- Bolted under a satellite; one of four cups by which latches hold it, and it flies away with it. Heights count from the launcher's plate.
- Satellite pad at height 63.5: eight M5 screws at radius 40.6, at 30, 70, 110, 150, 195, 250, 290 and 345 degrees; 5 mm dowels at 90 and 270 degrees.
- Spring pushers, 153 N each, press up at height 59.5, radius 41.
- A hard ring, 62.5 diameter, heights 39 to 44.1, carries the latch load. An M64 x 1 nut under it, down to height 33.6, clamps it.
- The latch housing's seat lies at height 33.6; only the nut may touch it.
- Latch head inside: 52.4 diameter, dogs out to radius 28.8 up to height 45.2. The cup must lift straight off.
- The head has a groove at 90 degrees, 3.2 wide, floor at radius 22.8, open upward from height 53.5, to set the cup's angle.
- Pull 4.2 kN, shear 0.74 kN. Low mass matters.
- 120 a year.

Mass that stays on the satellite counts, so the cup is 7075-T6, nickel plated, and leaves the hard contact to the steel ring. It is turned from the skirt's end, then faced and milled from the flange.

The flange is 95.2 mm across and 4 mm thick, which fills the space between pushers and pad. The skirt is 70 mm across. Its thinnest section, at the thread relief, is 2.8 mm: 4,200 N over 591 mm² gives 7 MPa. It starts 0.3 mm above the housing's seat, so the nut alone touches.

Inside, a chamber of 30 mm radius clears the dogs by 1.2 mm. It narrows to a 53 mm throat, which passes the head with 0.3 mm a side. Three 60 degree reliefs widen the throat to 61 mm.

A cross hole of 2.98 mm at 90 degrees holds a pressed 3 mm pin, which runs in the head's groove. The bolt holes are countersunk lightly at the mating face.

The model, in CadQuery:

```python
"""Flanged cup."""

import math
import cadquery as cq

LEAD, EDGE = 0.4, 0.3  # lead-in chamfer and broken edge
CLEAR = {3: 3.4, 5: 5.5}  # clearance holes
PIN_TIGHT = 0.02


def polar(r, angle):
    return (r * math.cos(math.radians(angle)), r * math.sin(math.radians(angle)))


BOLT_R = 40.6  # the satellite pad's screws and dowels
BOLT_ANGLES = (30, 70, 110, 150, 195, 250, 290, 345)
DOWEL_ANGLES, DOWEL_D = (90, 270), 5
SEAT_Z = 33.6
RELIEF_W = 2
RELIEF_OVER = 0.2
FLANGE_R, FLANGE_T, TOP_Z = 47.6, 4, 63.5
SKIRT_R, SKIRT_GAP, FLANGE_BLEND = 35, 0.3, 0.8
THROAT_R, WINDOW_R, WINDOW_SPAN, WINDOW_CORNER = 26.5, 30.5, 60, 2.6
WINDOW_ANGLES = (30, 150, 270)
CHAMBER_R, CHAMBER_TOP = 30, 50.5
RING_M, RING_THREAD_TOP, RING_PILOT_D, RING_TOP, RING_PLAY = 64, 39, 62.5, 44.1, 0.04  # M64 x 1
KEY_D = 3
KEY_R = 23.3
KEY_Z = 55.5
KEY_SEAT = KEY_D - PIN_TIGHT
CAP_R = 21

SKIRT_Z = SEAT_Z + SKIRT_GAP
THROAT_Z = CHAMBER_TOP + CHAMBER_R - THROAT_R
CUP_PILOT_R = RING_PILOT_D / 2 + RING_PLAY


def cup_window(angle):
    """One relief in the throat."""
    start, end = angle - WINDOW_SPAN / 2, angle + WINDOW_SPAN / 2
    return (
        cq.Workplane("XY", origin=(0, 0, CHAMBER_TOP))
        .moveTo(*polar(CAP_R / 2, start))
        .lineTo(*polar(WINDOW_R, start))
        .threePointArc(polar(WINDOW_R, angle), polar(WINDOW_R, end))
        .lineTo(*polar(CAP_R / 2, end))
        .close()
        .extrude(TOP_Z - CHAMBER_TOP)
        .edges("|Z")
        .filter(lambda e: math.hypot(e.Center().x, e.Center().y) > THROAT_R)
        .fillet(WINDOW_CORNER)
    )


cup = (
    cq.Workplane("XZ")
    .moveTo(SKIRT_R - LEAD, SKIRT_Z)
    .lineTo(SKIRT_R, SKIRT_Z + LEAD)
    .lineTo(SKIRT_R, TOP_Z - FLANGE_T - FLANGE_BLEND)
    .tangentArcPoint((FLANGE_BLEND, FLANGE_BLEND))
    .lineTo(FLANGE_R - LEAD, TOP_Z - FLANGE_T)
    .lineTo(FLANGE_R, TOP_Z - FLANGE_T + LEAD)
    .lineTo(FLANGE_R, TOP_Z)
    .lineTo(THROAT_R, TOP_Z)
    .lineTo(THROAT_R, THROAT_Z)
    .lineTo(CHAMBER_R, CHAMBER_TOP)
    .lineTo(CHAMBER_R, RING_TOP)
    .lineTo(CUP_PILOT_R, RING_TOP)
    .lineTo(CUP_PILOT_R, RING_THREAD_TOP + RELIEF_W)
    .lineTo(RING_M / 2 + RELIEF_OVER, RING_THREAD_TOP + RELIEF_W)
    .lineTo(RING_M / 2 + RELIEF_OVER, RING_THREAD_TOP)
    .lineTo(RING_M / 2, RING_THREAD_TOP)
    .lineTo(RING_M / 2, SKIRT_Z + LEAD)
    .lineTo(RING_M / 2 + LEAD, SKIRT_Z)
    .close()
    .revolve(360, (0, 0, 0), (0, 1, 0))
)
for angle in WINDOW_ANGLES:
    cup = cup.cut(cup_window(angle))
cup = cup.faces(">Z").edges().chamfer(EDGE)

for angles, d in ((BOLT_ANGLES, CLEAR[5]), (DOWEL_ANGLES, DOWEL_D)):
    cup = (
        cup.faces(">Z")
        .workplane(origin=(0, 0, TOP_Z))
        .pushPoints([polar(BOLT_R, a) for a in angles])
        .cskHole(d, CLEAR[5] + 2 * LEAD, 90, depth=FLANGE_T)
    )

key_hole = cq.Workplane("XZ", origin=(0, SKIRT_R, KEY_Z)).circle(KEY_SEAT / 2).extrude(SKIRT_R - KEY_R)
cup = cup.cut(key_hole)

result = cup
```
